Between a 17-tooth sun of module 1.5 and a face gear in a robot's wrist, an intermediate gear must pass on the drive of the last axis. Its stud stands 29.25 mm from the sun's axis, on a shank 0.2 mm eccentric that is turned at assembly until the sun has no play and is then clamped, with a 16 mm journal and a needle cage of 16 × 20 × 10 mm whose needles are to run straight in the gear; along the stud, from the cage's outer end, the sun's teeth reach from −0.5 to 8.4 mm and the face gear's from 2 to 7 mm, and end stops leave 10.4 mm. The two meshes, on opposite sides, load the bearing with 2.7 kN at peak, the room round the gear is 38 mm across, and 1,500 are needed yearly.

The centre distance fixes the tooth count: 2 × 29.25 / 1.5 − 17 = 22.

The needles run directly on the bore, so the gear is also a bearing ring. That calls for 16MnCr5, hobbed and case-hardened, with its 20 mm raceway ground while the gear is held by its teeth, so that bore and teeth run true to each other. A separate outer ring would eat into the rim, which is only 4.6 mm thick below the tooth roots.

The teeth are 8.5 mm wide and overlap the face gear's by 1.5 mm or more on each side. A 26 mm collar brings the gear to 10 mm, the full length of the cage, and leaves 0.4 mm of end float. The teeth have an addendum of 0.7 modules, which makes the gear 35.1 mm across and leaves 1.4 mm to the wall.

The needles bear on lines, so the peak load is set against the cage's static load rating, about 9 kN for this size: 9 / 2.7 = 3.3 times the load.

The part in CadQuery (millimetres):

```python
"""Idler, drawn about z; the cage's outer end is at z = -47, and the stud's levels count from there toward +z."""

import math
import cadquery as cq

SET_BACKLASH = 0.01
IDLER_BEARING = (16, 20, 10)

# Involute teeth between two levels, with a gap on +x
MODULE, TEETH = 1.5, 22
START, END = -47, -38.5
ADDENDUM = 0.7  # in modules
PRESSURE = math.radians(20)
PITCH_R = MODULE * TEETH / 2
TIP_R = PITCH_R + MODULE * ADDENDUM

IDLER_BORE, IDLER_END = IDLER_BEARING[1], START + IDLER_BEARING[2]
HUB_D = 26
CHAMFER = 0.3


def polar(radius, angle):
    return radius * math.cos(math.radians(angle)), radius * math.sin(math.radians(angle))


def involute(angle):
    return math.tan(angle) - angle


def half_tooth(radius):
    """Half a tooth's thickness at that radius, in radians."""
    here = math.acos(min(1, PITCH_R * math.cos(PRESSURE) / radius))
    return math.pi / 2 / TEETH + involute(PRESSURE) - involute(here)


def tooth_gaps():
    """All that the hob takes from a blank; a flank is three arcs, as the mesh is set close."""
    step = 360 / TEETH
    root, top = PITCH_R - 1.25 * MODULE, TIP_R + 0.1
    foot = PITCH_R * math.cos(PRESSURE)
    shares = (0, 0.07, 0.2, 0.35, 0.55, 0.75, 1)
    radii = [root] + [foot + (top - foot) * share for share in shares]
    flank = [(r, step / 2 - math.degrees(half_tooth(r) - SET_BACKLASH / 2 / PITCH_R)) for r in radii]

    gaps = cq.Workplane("XY", origin=(0, 0, START)).circle(top + 2)
    for k in range(TEETH):
        falling = [polar(r, k * step - a) for r, a in reversed(flank)]
        rising = [polar(r, k * step + a) for r, a in flank]
        gaps = gaps.lineTo(*falling[0]) if k else gaps.moveTo(*falling[0])
        for n in (1, 3, 5):
            gaps = gaps.threePointArc(falling[n], falling[n + 1])
        gaps = gaps.lineTo(*falling[-1]).lineTo(*rising[0]).lineTo(*rising[1])
        for n in (2, 4, 6):
            gaps = gaps.threePointArc(rising[n], rising[n + 1])
    return gaps.close().extrude(END - START)


# The (radius, z) of the turned profile
IDLER = [
    (IDLER_BORE / 2, START + CHAMFER),
    (IDLER_BORE / 2 + CHAMFER, START),
    (TIP_R, START),
    (TIP_R, END),
    (HUB_D / 2, END),
    (HUB_D / 2, IDLER_END - CHAMFER),
    (HUB_D / 2 - CHAMFER, IDLER_END),
    (IDLER_BORE / 2 + CHAMFER, IDLER_END),
    (IDLER_BORE / 2, IDLER_END - CHAMFER),
]

result = (
    cq.Workplane("XZ")
    .polyline(IDLER)
    .close()
    .revolve(360, (0, 0, 0), (0, 1, 0))
    .cut(tooth_gaps())
)
```
